Please design a robot vacuum's housing round two brush rollers. Datum: robot centre, y forward, x to the right; left and right as seen from below; heights above the floor, at work.

- Rollers: 37 mm at y 13, height 18.5; 29 mm at y -21.5, height 16; x -87.5 to 94.5.
- Left: gearbox face x -91, 10 mm drive hubs, 2.9 mm screws at y -4.5 and -40.2, heights 13 and 13.5.
- Right: 8 mm bearing blocks on the roller axes, x 99 to 107.
- Motor: 27.7 mm diameter, y -22, height 54, x -91 to -44; needs cooling.
- Chassis: upright 5.2 mm slot, x 107.3 to 116, y 32, height 30; rear stops at heights 53.5 and 64, x -17, y -50 to -57.
- Bin: mouth 168 mm wide, heights 23 to 42; soft lip on y -48.5 up to height 47.

Float: 5 mm up; down 1 mm (slot), 3 mm (rear). The slot takes 15 N. Clip-on guard below. 50,000 yearly.

The lip needs a flat wall wherever the head floats. The back wall therefore runs on above the roof to height 51. With the rear 3 mm down it still ends at 48, above the lip. The outlet, 166 x 11.5 mm at heights 26 to 37.5, stays within the bin's mouth, give or take half a millimetre.

ABS with walls of about 2 mm, moulded, suits this open trough. Its front corner follows the front roller about half a millimetre from the bristles. Slides form the ends, the back wall and the front windows.

A 5 mm pin on a 6.8 mm shoulder runs in the chassis slot. With 15 N at its tip the pin sees 15 x 4.8 / 12 = 6 MPa. A ribbed tail, 2.5 mm thick, ends the float at the rear.

Five slots in the roof let the suction draw air past the motor, whose tail rests in a saddle. The right end is notched for the bearing blocks, so rollers lift out downward. Windows in front and back walls take the guard's clips.

CAD program (CadQuery, mm):

```python
"""Head housing, drawn with the robot on its back: z = 92 less the height above the floor, at work."""

import math
import cadquery as cq

HEIGHT = 92
WALL = 2.5
THIN = 2
DRAFT = 0.6
THIN_COVE = 1
BIG = (2.9, 9.5)
CLEAR = {BIG: 3.3}
FRONT, REAR = (13, 73.5), (-21.5, 76)  # roller axes, y and z
HEAD_X, HEAD_Y, HEAD_ROOF, HEAD_RIM = (-88.5, 99.5), (-48.5, 34), 54.5, 83.5
HEAD_PIVOT, HEAD_PIN_D, HEAD_PIN_X, SHOULDER_X, SHOULDER_D = (32, 62), 5, 112, 107.2, 6.8
TAIL_X, TAIL_END, TAIL_Z = (-22, -12.6), -56.5, (33, 35.5)
RAMP_Y = 19
NOSE_RIM = 77.5
FRONT_WINDOW = (-0.8, 30.5)
FRONT_RIBS = (-45.6, 3.8, 53.2)
LATCH_X = (-81.2, 93.5)
LATCH_W = 8.4
PLATE_X = -91
ROLLER_MOTOR = (-22, 38)
ROLLER_CAN = (27.7, 46.6)  # 390 motor
SOCKET_D = 10
IDLE_BLOCK = 8
HOUSING_SCREWS = [(-4.5, 79), (-40.2, 78.5)]
MOUTH_X = 84

MOUTH_Y, OUTLET_X, OUTLET_Z, BACK_TOP = -46.6, MOUTH_X - 1, (HEAD_ROOF, 66), 41  # back wall with the outlet to the bin
BARB_Z, HOOK_Z, KEY_NOTCH = 81.4, 73.5, (-34, -29.5, 80.5)  # where the guard's latches, hooks and keys take hold
BLEED_SLOTS = [(PLATE_X + 8 + 7.5 * k, ROLLER_MOTOR[0]) for k in range(5)]
SLOPE = math.tan(math.radians(DRAFT))


def slab(points, x0, x1):
    """A polygon of (y, z) corners, extruded along x."""
    return cq.Workplane("YZ", origin=(x0, 0, 0)).polyline(points).close().extrude(x1 - x0)


def box(x0, x1, y0, y1, z0, z1):
    return cq.Workplane("XY").box(x1 - x0, y1 - y0, z1 - z0, centered=False).translate((x0, y0, z0))


def span(x0, x1, z0, z1):
    """All between x0 and x1 at the height z0, narrowing by the draft down to z1."""
    d = (z0 - z1) * SLOPE
    return (
        cq.Workplane("XZ")
        .polyline([(x0, z0), (x1, z0), (x1 - d, z1), (x0 + d, z1)])
        .close()
        .extrude(100, both=True)
    )


def pin(d, x0, x1):
    """A round pin on the pivot's axis, narrowing by the draft from x0 to x1."""
    length = abs(x1 - x0)
    return cq.Workplane(
        obj=cq.Solid.makeCone(
            d / 2,
            d / 2 - length * SLOPE,
            length,
            cq.Vector(x0, *HEAD_PIVOT),
            cq.Vector(1 if x1 > x0 else -1, 0, 0),
        )
    )


def cove(body, r, *points):
    """Rounds the edges whose middles are nearest to the points."""
    edges = [body.edges(cq.selectors.NearestToPointSelector(p)).val() for p in points]
    return body.newObject(edges).fillet(r)


def head_room(z1=HEAD_RIM + 0.1):
    trough = [(HEAD_Y[1] - 1.8, z1), (HEAD_Y[1] - 2.15, HEAD_ROOF), (MOUTH_Y + 0.35, HEAD_ROOF), (MOUTH_Y, z1)]
    return (
        slab(trough, -120, 120)
        .edges("|X").edges("<Z").edges(">Y").fillet(18.4)
        .intersect(span(*HEAD_X, HEAD_RIM + 0.1, 40))
    )


def head_rim(gap, z):
    """From the housing's rim, which falls toward the front, to the height z."""
    rim, nose = HEAD_RIM + gap, NOSE_RIM + gap
    return [(-70, rim), (RAMP_Y + 1, rim), (FRONT_WINDOW[1] - 0.5, nose), (70, nose), (70, z), (-70, z)]


back, front = HEAD_Y
right, top = HEAD_X[1] + WALL, HEAD_ROOF - THIN


def notch(y, half, z):
    return slab(
        [(y - half, z), (y + half, z), (y + half + 0.2, HEAD_RIM + 1), (y - half - 0.2, HEAD_RIM + 1)],
        HEAD_X[1] - 1,
        right + 1,
    )


body = (
    slab([(front + 0.15, HEAD_RIM), (front - 0.2, top), (back, top), (back, HEAD_RIM)], PLATE_X, right)
    .edges("|X").edges("<Z").edges(">Y").fillet(20.4)
)
body = body.union(
    slab([(front + 0.1, HEAD_RIM), (front - 0.2, top), (10, top), (10, HEAD_RIM)], HEAD_X[1] + 0.4, right)
)
body = body.cut(head_room())
body = cove(body, THIN_COVE, *[(x, y, z) for x in HEAD_X for y, z in ((-16.4, HEAD_ROOF), (MOUTH_Y, 69))])
body = body.cut(slab(head_rim(0, HEIGHT), PLATE_X - 1, right + 1))

# The back wall runs on past the roof, so that the bin's seal stays on it as the head floats
wall = slab([(back, top), (back, TAIL_Z[0]), (MOUTH_Y + 0.1, TAIL_Z[0]), (MOUTH_Y + 0.35, top)], PLATE_X, right)
body = body.union(wall.intersect(span(PLATE_X + 0.5, -PLATE_X, top, BACK_TOP)))
body = body.union(wall.intersect(span(*TAIL_X, top, TAIL_Z[0])))
body = cove(body, THIN_COVE, (0, MOUTH_Y + 0.35, top))
body = body.cut(box(-OUTLET_X, OUTLET_X, back - 1, MOUTH_Y + 0.5, *OUTLET_Z))
for x in LATCH_X:
    half = LATCH_W / 2 + 0.5
    body = body.cut(box(x - half, x + half, back - 1, MOUTH_Y + 0.5, BARB_Z - 3, BARB_Z + 0.1))

# Braced tail, which ends the float at the rear
tail = [(MOUTH_Y, TAIL_Z[0]), (MOUTH_Y, TAIL_Z[1]), (TAIL_END, TAIL_Z[1] - 0.1), (TAIL_END, TAIL_Z[0])]
body = body.union(slab(tail, TAIL_X[0] + 0.25, TAIL_X[1] - 0.25))
middle = sum(TAIL_X) / 2
brace = slab([(MOUTH_Y, top), (MOUTH_Y, TAIL_Z[0]), (MOUTH_Y + 1, TAIL_Z[0]), (MOUTH_Y + 8, top)], *TAIL_X)
body = body.union(brace.intersect(span(middle - 0.85, middle + 0.85, top, TAIL_Z[0])))

# Pivot pin
body = body.union(pin(SHOULDER_D, right - 1.2, SHOULDER_X))
body = body.union(pin(HEAD_PIN_D, SHOULDER_X, HEAD_PIN_X))
body = body.cut(pin(2, HEAD_PIN_X, right + 1))

# The fan draws cooling air round the motor through slots in the roof; a saddle carries the motor's tail
body = body.cut(
    cq.Workplane("XY", origin=(0, 0, top - 1)).pushPoints(BLEED_SLOTS).rect(1.3, 12).extrude(THIN + 2)
)
saddle_x, saddle_y, low = PLATE_X + 43, ROLLER_MOTOR[0], 8 - 3 * SLOPE
saddle = slab(
    [(saddle_y - 8, top), (saddle_y + 8, top), (saddle_y + low, top - 3), (saddle_y - low, top - 3)],
    saddle_x - 2,
    saddle_x + 2,
).intersect(span(saddle_x - 0.8, saddle_x + 0.8, top, top - 3))
can = cq.Workplane("YZ", origin=(PLATE_X, 0, 0)).center(*ROLLER_MOTOR).circle((ROLLER_CAN[0] + 0.1) / 2).extrude(-PLATE_X)
body = body.union(saddle.cut(can))

# Seats of the idle blocks and the guard's keys, and ways for the screwdriver
for y, z in (FRONT, REAR):
    body = body.cut(notch(y, IDLE_BLOCK / 2 + 0.1, z - IDLE_BLOCK / 2 - 0.05))
for y, z in HOUSING_SCREWS:
    body = body.cut(notch(y, 3.4, z - 3.5).edges("|X").edges("<Z").fillet(3.3))
body = body.cut(
    box(PLATE_X - 1, right + 1, KEY_NOTCH[0] - 0.1, KEY_NOTCH[1] + 0.5, KEY_NOTCH[2] - 0.3, HEAD_RIM + 1)
)
head_end_holes = (
    cq.Workplane("YZ", origin=(PLATE_X - 1, 0, 0))
    .pushPoints([FRONT, REAR])
    .circle((SOCKET_D + 0.6) / 2)
    .pushPoints(HOUSING_SCREWS)
    .circle(CLEAR[BIG] / 2)
    .extrude(HEAD_X[0] - PLATE_X + 2)
)
body = body.cut(head_end_holes)
for x in FRONT_RIBS[::2]:
    body = body.cut(box(x - 2.8, x + 2.8, front - 3, front + 20, HOOK_Z - 3.5, HOOK_Z + 0.25))

result = body
```
